Between the two crossing drives of a robot's shoulder, this bracket hangs the second drive on the first, twice a robot and 200 a year. Take the second drive's axis as z and the bracket's middle as datum. The first drive's disc has its face at x −76, with M5 threads 10 mm deep at y ±27, z ±13.5, two 4 mm dowels standing 4.5 mm proud at y ±27, z 0, and a cable coming through its centre. The second drive has a 74 mm body that passes through the bracket and a 93 mm flange that rests on it at z 5, held by eight M3 screws on an 84 mm circle. A cover slides over with a 98 mm bore and flat sides at y ±33, where M3 screws enter at x −54. Peak moment is 57 N·m in any direction.

A flat plate suits the second drive but would stand on the disc by a narrow edge. So the bracket is milled from one block of 6061-T6: a 10 mm plate with two feet in one piece with it. That leaves no joint to work loose between them.

The plate is a disc of 47.5 mm radius, inside the cover's bore, with a neck 66 mm wide. It has a 74 mm pilot bore and eight M3 threads right through.

Each foot is 12 mm wide, 10.5 mm high and reaches 19 mm to both sides of the middle plane. Two M5 × 20 screws a foot have their heads toward the arm, within reach. At 5 kN of preload each, the feet stay shut to 4 × 5 × 38 / 6 = 127 N·m, twice the peak. Blind sockets take the dowels.

A notch 20 mm wide and 14 mm deep lets the cable out. Beside it 46 mm of plate remain: 57,000 / 767 = 74 MPa.

The part in OpenSCAD (millimetres):

```openscad
// Shoulder yoke.

$fn = 96;

SHOULDER_X = 236;
WALL = 3;
PLATE = 10;
LEAD_IN = 0.4;
EASY = 0.03;
eps = 0.1;

// The large module
BODY = 74;  // over the housing: the pilot in its plate
REDUCER = 90;  // over its ring
BOLTS = 84;  // the ring's bolt circle
MOUNT = [30, 60, 120, 150, 210, 240, 300, 330];  // the ring's holes whose screws go on into the plate
MOUNT_D = 3;
FLANGE = REDUCER + 3;
FLANGE_Z = -34;

SHELF_X = 106;
PITCH_X = SHELF_X + PLATE - FLANGE_Z;  // the shoulder pitch module's output
DISC_T = 10;
FOOT_HALF = 33;
FOOT_W = 12;
NOTCH_DEPTH = 14;
FOOT_MIDDLE = FOOT_HALF - FOOT_W / 2;
FOOT_DOWEL = 4;
DOWEL_PROUD = 4.5;
SHOULDER_REACH = SHOULDER_X - PITCH_X - DISC_T;

// Barrel screws
BARREL_X = -54;
BARREL_D = 3;
BARREL_PITCH = 0.5;
BARREL_LENGTH = 8;

// Feet
FOOT_HIGH = 10.5;
FOOT_REACH = 19;  // from the plate's middle plane
FOOT_ROW = 13.5;  // and to each row of screws
FOOT_CLEARANCE = 5.5;

module plan() {
    offset(r = -6) offset(delta = 6) {
        circle(FLANGE / 2 + 1, $fn = 192);
        translate([-SHOULDER_REACH, -FOOT_HALF])
            square([SHOULDER_REACH, 2 * FOOT_HALF]);
    }
}

// A pilot bore through the plate, with a lead-in at its upper mouth, and the threads around it.
module module_seat() {
    r = BODY / 2;
    top = PLATE / 2;
    rotate_extrude($fn = 192)
        polygon([
            [0, -top - eps], [r, -top - eps], [r, top - LEAD_IN],
            [r + LEAD_IN, top], [r + LEAD_IN, top + eps], [0, top + eps]
        ]);
    for (a = MOUNT)
        rotate([0, 0, a])
            translate([BOLTS / 2, 0, -top - eps])
                cylinder(d = MOUNT_D, h = PLATE + 2 * eps);
}

// The blind hole that a dowel's proud end slips into.
module dowel_socket() {
    r = (FOOT_DOWEL + EASY) / 2;
    deep = DOWEL_PROUD + 2;
    rotate_extrude()
        polygon([
            [0, -eps], [r + LEAD_IN, -eps], [r + LEAD_IN, 0],
            [r, LEAD_IN], [r, deep], [0, deep + 0.6 * r]
        ]);
}

// A blind thread at its major diameter, drilled three pitches deeper.
module tapped(d, pitch, deep) {
    core = (d - pitch) / 2;
    rotate_extrude()
        polygon([
            [0, eps], [0, -deep - 3 * pitch - 0.6 * core], [core, -deep - 3 * pitch],
            [core, -deep], [d / 2, -deep], [d / 2, eps]
        ]);
}

module feet() {
    for (s = [-1, 1])
        translate([-SHOULDER_REACH, s * FOOT_MIDDLE - FOOT_W / 2, -FOOT_REACH])
            cube([FOOT_HIGH, FOOT_W, 2 * FOOT_REACH]);
}

module foot_holes() {
    for (s = [-1, 1])
        translate([-SHOULDER_REACH, s * FOOT_MIDDLE, 0]) {
            for (z = [-FOOT_ROW, FOOT_ROW])
                translate([-eps, 0, z])
                    rotate([0, 90, 0])
                        cylinder(d = FOOT_CLEARANCE, h = FOOT_HIGH + 2 * eps);
            rotate([0, 90, 0]) dowel_socket();
        }
}

module cable_notch() {
    translate([-SHOULDER_REACH - 10, -10, -PLATE])
        linear_extrude(2 * PLATE)
            offset(r = 5) offset(delta = -5)
                square([NOTCH_DEPTH + 10, 20]);
}

module shoulder_yoke() {
    difference() {
        union() {
            translate([0, 0, -PLATE / 2])
                linear_extrude(PLATE) plan();
            feet();
        }
        module_seat();
        cable_notch();
        foot_holes();
        for (s = [-1, 1])
            translate([BARREL_X, s * FOOT_HALF, 0])
                rotate([-s * 90, 0, 0])
                    tapped(BARREL_D, BARREL_PITCH, BARREL_LENGTH - WALL + 1.5);
    }
}

shoulder_yoke();
```
